- Two of these, one on each side, form the pivot of a drawing robot's pen lever.
- Datum: the middle of the 0.2 mm gap between lever and frame beam, on the pivot's axis.
- Both neighbours are 7.8 mm thick and have a 4.85 mm hole with 6.2 x 0.8 mm counterbores at both faces. The hole is narrowest in its middle, and widens to 4.92 mm at the counterbores.
- The part stays fixed in the frame beam, goes in by hand, and may not stand out beyond either neighbour.
- The lever swings through about 15 degrees. Its side play at each pivot should be about 0.1 mm, since the nib is 80 mm away.
- Load: 22 N across the axis on the lever's side, when the lift motor stalls with its cranks level and the pen held down.
- Dry, indoors, no greasing.
- Yearly need: 200,000.

One end must grip and the other must turn, so the two ends differ. Acetal suits both: it springs, and it runs dry against the lever.

The frame end is a hollow snap pin, 4.9 mm across in the 4.85 mm hole, with two slotted legs whose lips open in the far counterbore. The lever end is a cross-shaped stub, 4.8 mm over its round tips, so it turns with 0.05 mm of play.

Between them is a 5.9 mm collar. On the lever's side it reaches 0.8 mm from the datum, and the counterbore's floor is at 0.9 mm. That leaves the 0.1 mm of side play asked for.

The 22 N acts about 3.2 mm from the collar, in the narrow middle of the lever's hole: 70 N mm over 7.0 mm³ is 10 MPa.

It is injection moulded, lying in the parting. A side core forms the bore of the snap end. The gate is in the stub's end face, off the surface that turns.

That face is 7.4 mm from the datum, 0.5 mm short of the lever's far face. A stub flush with the lever, at 7.9 mm, would stand out by 0.1 mm when the lever takes up its side play, and the gate's mark would add to that. The shorter stub leaves 0.4 mm for the mark, and still reaches into the far counterbore, which starts at 7.1 mm. Its lead-in begins at 6.9 mm, well past the narrow middle that bears the load.

The part in FreeCAD (millimetres):

```python
"""Axle pin."""

import FreeCAD as App
import Part
from FreeCAD import Vector

PITCH = 8.0
CBORE_DEPTH = 0.8
BEAM_T = 7.8
PIN_D, PIN_BORE = 4.9, 3.2
PIN_CLEAR_D = 4.8
PIN_COLLAR_D, PIN_COLLAR_L = 5.9, 1.7
PIN_LIP_R, PIN_LIP_OFFSET, PIN_LIP_RAMP = 2.4, 0.4, 0.35  # an eccentric ring on each leg, with a 45 degree back
PIN_SLOT_W, PIN_SLOT_L = 1.8, 6.6
AXLE_D, AXLE_RIB = 4.75, 1.8
PLAY = 0.2  # between neighbours on the grid
END_PLAY = 0.1
STUB_INSET = 0.5  # from the lever's far face to the stub's end: room for the side play and the gate's mark

ORIGIN = Vector(0, 0, 0)
X = Vector(1, 0, 0)


def axle(length, diameter=AXLE_D):
    """A cross axle along x, with a lead-in at each end."""
    long = length - PLAY
    piece = Part.makeCylinder(diameter / 2, long, Vector(-long / 2, 0, 0), X)
    piece = piece.makeChamfer(0.5, [e for e in piece.Edges if isinstance(e.Curve, Part.Circle)])
    piece = piece.rotated(ORIGIN, X, 45)  # keeps the seam off the ribs

    rib = AXLE_RIB / 2
    notch = Part.makeBox(2 * length, AXLE_D, AXLE_D, Vector(-length, rib, rib))
    corner = [e for e in notch.Edges
              if abs(e.CenterOfMass.y - rib) < 1e-6 and abs(e.CenterOfMass.z - rib) < 1e-6]
    notch = notch.makeFillet(0.05, corner)
    return piece.cut([notch.rotated(ORIGIN, X, angle) for angle in (0, 90, 180, 270)])


def pin(pitches, web):
    """The hollow front of a kit pin along x, so many pitches long, with a web that closes the collar behind it.
    The slotted end snaps into a counterbore with about 18 N, and pulls out with 25 N."""
    end = pitches * PITCH - PLAY / 2
    r, collar, low = PIN_D / 2, PIN_COLLAR_L / 2, PIN_LIP_R - PIN_LIP_RAMP
    ramp = CBORE_DEPTH - PIN_LIP_RAMP

    piece = Part.makeCylinder(PIN_COLLAR_D / 2, web + collar, Vector(-web, 0, 0), X)
    parts = [
        Part.makeCylinder(r, end - 0.2, ORIGIN, X),
        Part.makeCone(r, r - 0.1, 0.2, Vector(end - 0.2, 0, 0), X),
    ]
    for side in (-1, 1):
        y = side * PIN_LIP_OFFSET
        parts.append(Part.makeCone(low - 0.15, PIN_LIP_R, ramp, Vector(end, y, 0), -X))
        parts.append(Part.makeCone(PIN_LIP_R, low - 0.1, CBORE_DEPTH + 0.1 - ramp, Vector(end - ramp, y, 0), -X))
    piece = piece.multiFuse(parts)

    bore = Part.makeCylinder(PIN_BORE / 2, 2 * pitches * PITCH, ORIGIN, X)

    w = PIN_SLOT_W / 2
    start, far = end - PIN_SLOT_L, end + PIN_SLOT_L
    a, b = Vector(start + w, w, -PITCH), Vector(start + w, -w, -PITCH)
    round_end = Part.Arc(a, Vector(start, 0, -PITCH), b).toShape()
    sides = Part.makePolygon([b, Vector(far, -w, -PITCH), Vector(far, w, -PITCH), a])
    slot = Part.Face(Part.Wire([round_end] + sides.Edges)).extrude(Vector(0, 0, 2 * PITCH))

    return piece.cut(bore).cut(slot)


def make_axle_pin():
    """A pin ahead of its collar and an axle stub behind it. The pen lever turns on the stub and bears on the collar, with END_PLAY at each side."""
    web = CBORE_DEPTH + (PITCH - BEAM_T) / 2 - END_PLAY
    stub = axle(PITCH - STUB_INSET, PIN_CLEAR_D)
    stub.translate(Vector((STUB_INSET - PITCH) / 2, 0, 0))
    return pin(1, web).fuse(stub).removeSplitter()


result = make_axle_pin()
Part.show(result)
```
